Housing of an air gripper, 2,000 a year. Datum: rear face and bore axis, mm. It holds 0.6 MPa in a 16 bore; the piston stops at 25. Rear: a 16.9 cap and 17 retaining ring inside the mount's 17 H9 recess; M4 on a 22×15 diagonal; 3 mm dowels 12 out. A 5.95 rod with a 6×9×2.1 seal carries a 19.4×7 head, back to 33.7. Two stainless T-feet, 13.94×4.94, 18.1 long, necks 9.8, slide sideways from 38.3, each 3.15 outward from meeting at the axis. Port side: M5 at 18, 6.5 up and down; M4×0.5 speed valve at 7, 6.5 up. Opposite: M4 at 16, 7 up and down. Broad faces: M4 at 24.5, 24 apart; two 4 mm magnetic switches. A 2 mm ball plugs the air duct. A rubber cover clips on ahead of 34.5. Neighbours at 26 pitch.

Magnetic switches must see through the wall, so I choose 6061-T6. A T-shaped extrusion sawn into slices leaves little to mill from the outline, and hard anodising gives the stainless feet and the rod a hard surface to run on.

The body is 23.6 mm thick, inside the 26 mm pitch. Two feet and their travel need 2 x 18.1 + 6.3 = 42.5 mm, so the head is 43 wide. The T-slot is 14 x 5 mm with a 10 mm mouth, chamfered at both ends so the feet slide in. Behind it a 24 x 8 mm pocket clears the rod's head.

Two 15° cones lead the seals from the 17 recess to the 16 bore. The duct is a straight 1.8 mm drilling from the rear, through the valve hole to the upper port. A step stops its ball and a staked lip keeps it in. The lower port comes within 0.4 mm of a switch groove, so its full thread stops at 3.8 mm.

CAD program (CadQuery, mm):

```python
"""Body."""

import cadquery as cq
from math import radians, tan

M4 = (4, 0.7, 3.3)
M5 = (5, 0.8, 4.2)
M4_FINE = (4, 0.5, 3.5)
DRILL_POINT = 140
SINK = 0.25  # countersink at the mouth of a thread
TAP_LEAD = 1.5  # pitches: a form E bottoming tap goes this far past the full thread
BREAK = 0.3  # chamfer on outside edges
THICK, STEM_W, HEAD_W = 23.6, 30.6, 43
SHOULDER_X, SHOULDER_R, FLANGE_X, FRONT_X = 33, 0.5, 34.5, 46.3
HEAD_T, HEAD_R = 21.6, 0.5  # under the cover
BEAD_GROOVE, BEAD_FLOOR_W, BEAD_FLOOR_T, BEAD_FLOOR_R = 2, 38, 18, 2
BORE = 16
BORE_X = 25
RECESS_D, RECESS_X = 17, 3.4  # centring recess 17 H9
CAP_SEAT_D, CAP_SEAT_X = 16.5, 7.8  # as wide as the free piston seal, which so passes the needle's hole unsqueezed
BORE_LEAD = 15  # degrees: the cones from recess to cap seat and on to the bore
RING_GROOVE_D, RING_GROOVE_W, RING_X = 17.8, 1.15, 1.5  # JIS B 2804, bore 17
ROD_HOLE, GLAND_LIP_D, GLAND_D, GLAND_X, GLAND_W = 6, 7.4, 9, 26, 2.5  # rod guide and groove of the rod seal
GLAND_LEAD = 0.5  # 30 degree lead-in for the rod seal
POCKET_X, POCKET_W = 33.2, 24  # room for the cam
POCKET_T, POCKET_R = 8, 3.2
GUIDE_X, GUIDE_DEPTH, GUIDE_RELIEF, GUIDE_LEAD = 38.3, 5, 0.5, 0.5
GUIDE_W, GUIDE_NECK = 14, 10  # widths of the T-slot
REAR_TAPS, REAR_THREAD, REAR_DRILL = [(11, 7.5), (-11, -7.5)], 8, 10.5  # M4 mounting pattern 22 x 15
PIN_Y, PIN_D, PIN_DEPTH, PIN_SLOT = 12, 3, 3, 4  # hole and slot for 3 mm dowels
CROSS_X, CROSS_PITCH, CROSS_D, CROSS_THREAD = 24.5, 24, 3.4, 8  # M4 from both sides, or M3 through
SIDE_X, SIDE_PITCH, SIDE_THREAD, SIDE_DRILL = 16, 14, 4, 6.1  # M4 mounting threads opposite the ports
SWITCH_PITCH, SWITCH_D, SWITCH_MOUTH, SWITCH_SUNK, SWITCH_LEN = 13.6, 4.1, 3, 2.3, 32  # 4 mm round-groove switches slide in with 0.1 of play
PORT_X, PORT_Z, PORT_THREAD, PORT_DRILL = 18, 6.5, 3.8, 6.2  # M5 x 0.8 air fittings, which enter 3 to 3.5 past their gaskets
ORIFICE_D, SEAT_D, ORIFICE_DEPTH = 1, 1.2, 11.6
DUCT_Y, DUCT_D, DUCT_LEN = -10.3, 1.8, 17  # from the opening port to the needle
BALL_D = 2
SPOT_D = 4
SPOT_DEPTH = 0.3
BALL_SEAT_D, BALL_SEAT = BALL_D - 0.05, 1.75  # the step at its end stops the ball
STAKE_LIP_D, STAKE_LIP, STAKE_RING, STAKE_DEPTH = 1.6, 0.4, (2.2, 3.2), 0.3  # a ring punch closes the lip over the ball
VALVE_X, VALVE_THREAD, VALVE_DEPTH = 7, 5, 6.6
VALVE_GLAND_D, VALVE_GLAND, VALVE_LEAD = 4.1, 0.9, 0.1  # leaves the housing's hexagon a seat all round


def point_height(d):
    return d / 2 / tan(radians(DRILL_POINT / 2))


def turned(*corners):
    """A turned piece about z, its outline given as (diameter, z)."""
    return cq.Workplane("XZ").polyline([(d / 2, z) for d, z in corners]).close().revolve(360, (0, 0, 0), (0, 1, 0))


def drilled(d, depth):
    """A drilled hole along -z, with its point."""
    return turned((0, 0), (d, 0), (d, -depth), (0, -depth - point_height(d)))


def tap_depth(thread, full):
    """How deep the tap's tip goes for a full thread of that length."""
    return full + TAP_LEAD * thread[1]


def tapped(thread, full, depth):
    """A countersunk blind thread along -z, with its run-out."""
    d, _, core = thread
    length = tap_depth(thread, full)
    return turned((0, 0), (d + 2 * SINK, 0), (d, -SINK), (d, -length), (core, -length), (core, -depth), (0, -depth - point_height(core)))


def placed(piece, *planes):
    """Copies of a turned piece, one on each plane."""
    return cq.Workplane("XY").newObject([piece.val().moved(cq.Location(plane)) for plane in planes])


def rear(y, z):
    return cq.Plane((0, y, z), (0, 1, 0), (-1, 0, 0))


def side(x, z, way):
    return cq.Plane((x, way * STEM_W / 2, z), (1, 0, 0), (0, way, 0))


def lead_cone(wide, narrow, start):
    """Both ends of a lead-in for the seals, as (diameter, place along the bore)."""
    return [(wide, start), (narrow, start + (wide - narrow) / 2 / tan(radians(BORE_LEAD)))]


def rounded(width, height, radius):
    return cq.Sketch().rect(width, height).vertices().fillet(radius).reset()


# Stem and flange
half = [(0, STEM_W / 2), (SHOULDER_X, STEM_W / 2), (SHOULDER_X, HEAD_W / 2), (FLANGE_X, HEAD_W / 2)]
body = (
    cq.Workplane("XY", origin=(0, 0, -THICK / 2))
    .polyline([(x, -y) for x, y in half] + half[::-1])
    .close()
    .extrude(THICK)
)
body = (
    body.edges("|Z")
    .filter(lambda e: abs(e.Center().x - SHOULDER_X) < 0.01 and abs(e.Center().y) < HEAD_W / 2 - 1)
    .fillet(SHOULDER_R)
)
body = (
    body.edges("|Z")
    .filter(lambda e: e.Center().x < 0.01 or abs(e.Center().x - SHOULDER_X) < 0.01 and abs(e.Center().y) > HEAD_W / 2 - 1)
    .chamfer(BREAK)
)
body = (
    body.edges()
    .filter(lambda e: abs(e.Center().z) > THICK / 2 - 0.01 and e.Center().x < FLANGE_X - 0.01)
    .chamfer(BREAK)
)

# Groove for the cover's bead, and the head
bead_floor = (
    cq.Workplane("YZ", origin=(FLANGE_X, 0, 0))
    .placeSketch(rounded(BEAD_FLOOR_W, BEAD_FLOOR_T, BEAD_FLOOR_R))
    .extrude(BEAD_GROOVE)
)
head = (
    cq.Workplane("YZ", origin=(FLANGE_X + BEAD_GROOVE, 0, 0))
    .placeSketch(rounded(HEAD_W, HEAD_T, HEAD_R))
    .extrude(FRONT_X - FLANGE_X - BEAD_GROOVE)
    .faces(">X")
    .edges()
    .chamfer(BREAK)
)
body = body.union(bead_floor).union(head)

# T-slot that guides the fingers
neck, wide, ledge = GUIDE_NECK / 2, GUIDE_W / 2, GUIDE_X + GUIDE_DEPTH
guide = [
    (GUIDE_X - GUIDE_RELIEF, neck), (GUIDE_X, neck), (GUIDE_X, wide), (ledge, wide), (ledge, neck),
    (FRONT_X - GUIDE_LEAD, neck), (FRONT_X, neck + GUIDE_LEAD),
]
body = body.cut(
    cq.Workplane("XZ").polyline([(x, -z) for x, z in guide] + guide[::-1]).close().extrude(HEAD_W, both=True)
)
# Lead-in at each of its ends
for way in (1, -1):
    body = body.cut(
        cq.Workplane(cq.Plane((GUIDE_X + GUIDE_DEPTH / 2, way * HEAD_W / 2, 0), (1, 0, 0), (0, -way, 0)))
        .placeSketch(rounded(GUIDE_DEPTH + 2 * GUIDE_LEAD, GUIDE_W + 2 * GUIDE_LEAD, 2 * GUIDE_LEAD))
        .extrude(GUIDE_LEAD + BREAK, taper=45)
    )

# Cam pocket
body = body.cut(
    cq.Workplane("YZ", origin=(POCKET_X, 0, 0))
    .placeSketch(rounded(POCKET_W, POCKET_T, POCKET_R))
    .extrude(GUIDE_X - POCKET_X)
)

# Recess, ring groove, cap seat, bore, rod seal groove and rod hole
to_seat = lead_cone(RECESS_D, CAP_SEAT_D, RECESS_X)
to_bore = lead_cone(CAP_SEAT_D, BORE, CAP_SEAT_X)
cylinder = turned(
    (0, 0), (RECESS_D + 2 * SINK, 0), (RECESS_D, SINK), (RECESS_D, RING_X), (RING_GROOVE_D, RING_X), (RING_GROOVE_D, RING_X + RING_GROOVE_W),
    (RECESS_D, RING_X + RING_GROOVE_W), *to_seat, *to_bore, (BORE, BORE_X), (GLAND_LIP_D + 2 * GLAND_LEAD * tan(radians(30)), BORE_X),
    (GLAND_LIP_D, BORE_X + GLAND_LEAD), (GLAND_LIP_D, GLAND_X), (GLAND_D, GLAND_X), (GLAND_D, GLAND_X + GLAND_W), (ROD_HOLE, GLAND_X + GLAND_W),
    (ROD_HOLE, POCKET_X - BREAK), (ROD_HOLE + 2 * BREAK, POCKET_X), (0, POCKET_X))
body = body.cut(cylinder.rotate((0, 0, 0), (0, 1, 0), 90))

# Rear face: mounting threads, dowel hole and slot
body = body.cut(placed(tapped(M4, REAR_THREAD, REAR_DRILL), *[rear(y, z) for y, z in REAR_TAPS]))
body = body.cut(cq.Workplane("YZ").pushPoints([(-PIN_Y, 0)]).circle(PIN_D / 2).extrude(PIN_DEPTH))
body = body.cut(cq.Workplane("YZ").pushPoints([(PIN_Y, 0)]).slot2D(PIN_SLOT, PIN_D).extrude(PIN_DEPTH))

# Switch grooves; their blind ends are a drill's point
body = body.cut(placed(
    drilled(SWITCH_D, SWITCH_LEN - SWITCH_MOUTH / 2),
    *[rear(way * SWITCH_PITCH / 2, SWITCH_SUNK - THICK / 2) for way in (1, -1)]))
body = body.cut(
    cq.Workplane("XY", origin=(0, 0, -THICK / 2))
    .pushPoints([(0, SWITCH_PITCH / 2), (0, -SWITCH_PITCH / 2)])
    .slot2D(2 * SWITCH_LEN, SWITCH_MOUTH)
    .extrude(SWITCH_SUNK)
)

# Cross holes and side threads
body = body.cut(placed(
    tapped((*M4[:2], CROSS_D), CROSS_THREAD, THICK / 2),
    *[cq.Plane((CROSS_X, y * CROSS_PITCH / 2, z * THICK / 2), (1, 0, 0), (0, 0, z)) for y in (1, -1) for z in (1, -1)]))
body = body.cut(placed(tapped(M4, SIDE_THREAD, SIDE_DRILL), *[side(SIDE_X, way * SIDE_PITCH / 2, 1) for way in (1, -1)]))

# Ports: the lower one shuts the fingers through an orifice to the rod side
body = body.cut(placed(tapped(M5, PORT_THREAD, PORT_DRILL), *[side(PORT_X, way * PORT_Z, -1) for way in (1, -1)]))
body = body.cut(placed(drilled(ORIFICE_D, ORIFICE_DEPTH), side(PORT_X, -PORT_Z, -1)))

# The upper one opens them through the duct and the needle's seat
duct = turned(
    (0, 0), (SPOT_D, 0), (SPOT_D, -SPOT_DEPTH), (BALL_SEAT_D, -SPOT_DEPTH), (BALL_SEAT_D, -BALL_SEAT),
    (DUCT_D, -BALL_SEAT), (DUCT_D, -DUCT_LEN), (0, -DUCT_LEN - point_height(DUCT_D)))
body = body.cut(placed(duct, rear(DUCT_Y, PORT_Z)))
thread_end = tap_depth(M4_FINE, VALVE_THREAD)
valve = turned(
    (0, 0), (VALVE_GLAND_D + 2 * VALVE_LEAD, 0), (VALVE_GLAND_D, -VALVE_LEAD), (VALVE_GLAND_D, -VALVE_GLAND),
    (M4_FINE[0], -VALVE_GLAND), (M4_FINE[0], -thread_end), (M4_FINE[2], -thread_end), (M4_FINE[2], -VALVE_DEPTH),
    (SEAT_D, -VALVE_DEPTH), (SEAT_D, -ORIFICE_DEPTH), (0, -ORIFICE_DEPTH - point_height(SEAT_D)))
body = body.cut(placed(valve, side(VALVE_X, PORT_Z, -1)))

# Staking over the ball
mouth = cq.Plane((SPOT_DEPTH, DUCT_Y, PORT_Z), (0, 1, 0), (1, 0, 0))
lip = turned((STAKE_LIP_D, 0), (BALL_SEAT_D, 0), (BALL_SEAT_D, 2 * STAKE_LIP), (STAKE_LIP_D, STAKE_LIP))
imprint = turned((STAKE_RING[0], 0), (STAKE_RING[1], 0), (sum(STAKE_RING) / 2, STAKE_DEPTH))
body = body.union(placed(lip, mouth)).cut(placed(imprint, mouth))

result = body
```
